- Spring contact at a robot's tail that meets a charging strip when the robot backs into its dock; about 4 A at 24 V.
- 200 a year, two per robot.
- Datum, mm: axis of its M3 screw, on a flat round seat 10 across. Distances run along the channel, heights outward from the seat.
- The strip stops at height 15.2, at distance 43. About 5 of spring travel is wanted there.
- Channel: 11 wide. A bridge crosses it from distance 59 to 65, its underside at height 12.7. Below the strip a fixed stop catches the contact after 6.5 of travel.
- A magnet holds the robot to the dock with only 12 N, against both contacts together.
- Passing objects may brush or hook the contact.

Force is the first limit: two contacts must press well below 12 N together. A leaf of 0.5 mm phosphor bronze, 10 mm wide, rises at 28° over a 42 mm arm to a crest about 20 mm above the seat. Pressed 5 mm, it gives 2.8 N, or 5.6 N for the pair. Stiffness grows with the cube of thickness, so a 0.8 mm leaf would give 11.5 N each and push the robot off.

At the stop, after 6.5 mm, the stress at the foot of the arm is about 330 MPa, which hard phosphor bronze springs back from.

Beyond the crest the leaf falls again and ends in a flat toe. The toe reaches 4 mm under the bridge with 0.3 mm of gap, so nothing can hook the free end and pull it out. The bends have an inside radius of 1 mm, twice the thickness. The leaf is laser-cut, formed and nickel plated for the sliding contact.

The model, in OpenSCAD:

```openscad
// Dock contact.

$fn = 96;

CLEAR_3 = 3.4;  // clearance hole
CONTACT_W = 10;
CONTACT_T = 0.5;
CONTACT_KNEE = 6;
CONTACT_ARM = 42;
CONTACT_RISE = 28;
CONTACT_STROKE = 5;
CONTACT_HEEL = 5;
CONTACT_TOE = 5;
TOE_GAP = 0.3;
GUARD_T = 2.5;
CONTACT_X = -CONTACT_KNEE - CONTACT_ARM * cos(CONTACT_RISE);  // the screw's axis, measured from the crest
CREST = CONTACT_T + CONTACT_ARM * sin(CONTACT_RISE);
TOE_DROP = CONTACT_STROKE + GUARD_T + TOE_GAP;
TOE_END = TOE_DROP / tan(CONTACT_RISE) + CONTACT_TOE;

BEND_R = 2 * CONTACT_T;  // inside radius of the bends
CORNER_R = 2;
SPARE = 10;  // stock beyond the outline, trimmed off

// Everything below the sheet's upper face, with the bends rounded.
module below() {
    offset(r = -BEND_R) offset(delta = BEND_R)
        offset(r = BEND_R + CONTACT_T) offset(delta = -BEND_R - CONTACT_T)
            polygon([
                [-CONTACT_HEEL - SPARE, -SPARE],
                [TOE_END - CONTACT_X + SPARE, -SPARE],
                [TOE_END - CONTACT_X + SPARE, CREST - TOE_DROP],
                [TOE_END - CONTACT_TOE - CONTACT_X, CREST - TOE_DROP],
                [-CONTACT_X, CREST],
                [CONTACT_KNEE, CONTACT_T],
                [-CONTACT_HEEL - SPARE, CONTACT_T],
            ]);
}

// The folded sheet, seen from the side.
module section() {
    difference() {
        below();
        offset(delta = -CONTACT_T) below();
    }
}

// The contact's outline from above, with the screw's hole.
module plan() {
    difference() {
        offset(r = CORNER_R) offset(delta = -CORNER_R)
            translate([-CONTACT_HEEL, -CONTACT_W / 2])
                square([CONTACT_HEEL + TOE_END - CONTACT_X, CONTACT_W]);
        circle(d = CLEAR_3);
    }
}

intersection() {
    rotate([90, 0, 0])
        linear_extrude(CONTACT_W + 2, center = true)
            section();
    translate([0, 0, -1])
        linear_extrude(CREST + 2)
            plan();
}
```
